Design the upright wall on the channel side of a box in a welded runway beam, along which a heavy bridge rolls. The beam length is 7304 mm between its end faces, and a bar 20 mm thick closes the box at each end. Taking the top of the bottom plate as datum, the underside of the box's top plate is at 998 mm. A channel floor is welded to the wall's open side from 340 to 348 mm, and five cross plates below that floor meet it at a pitch of 1461 mm. The beam's four walls share a shear of 98 kN, and the beam must be stiff rather than merely strong. Indoors, painted with the beam. Forty are needed a year.

Stiffness is wanted, so the wall uses the full height: 998 mm, and 7264 mm long to fit between the end bars. At 8 mm thick the four walls together give 4 × 8 × 998³/12 = 2.65 × 10⁹ mm⁴ to the beam.

Shear is small: 98,000/(4 × 998 × 8) = 3.1 MPa. A flat wall of these proportions buckles in shear only at about 65 MPa, so it needs no stiffeners of its own.

It is one laser-cut plate of S355 without a joint, a hole or a notch. Floor and cross plates are fillet-welded to its face, so nothing has to be slotted through. It weighs about 455 kg and is handled by crane. Too long for the paint line, it is sprayed with the finished beam.

The part in OpenSCAD (millimetres):

```openscad
// Mid inner web.

$fn = 96;

column_top = 2740;
cap_t = 30;
x_rack_module = 6;
x_rack_teeth = 155;
chord_l = x_rack_teeth * PI * x_rack_module / 2;
mid_length = 5 * chord_l;
runway_low = column_top + cap_t;
runway_top = 3800;
web_t = 8;
chord_t = 20;
soffit_t = 12;
end_bar_t = 20;

web_low = runway_low + soffit_t;
web_top = runway_top - chord_t;

translate([end_bar_t, 0, 0])
    cube([mid_length - 2 * end_bar_t, web_top - web_low, web_t]);
```
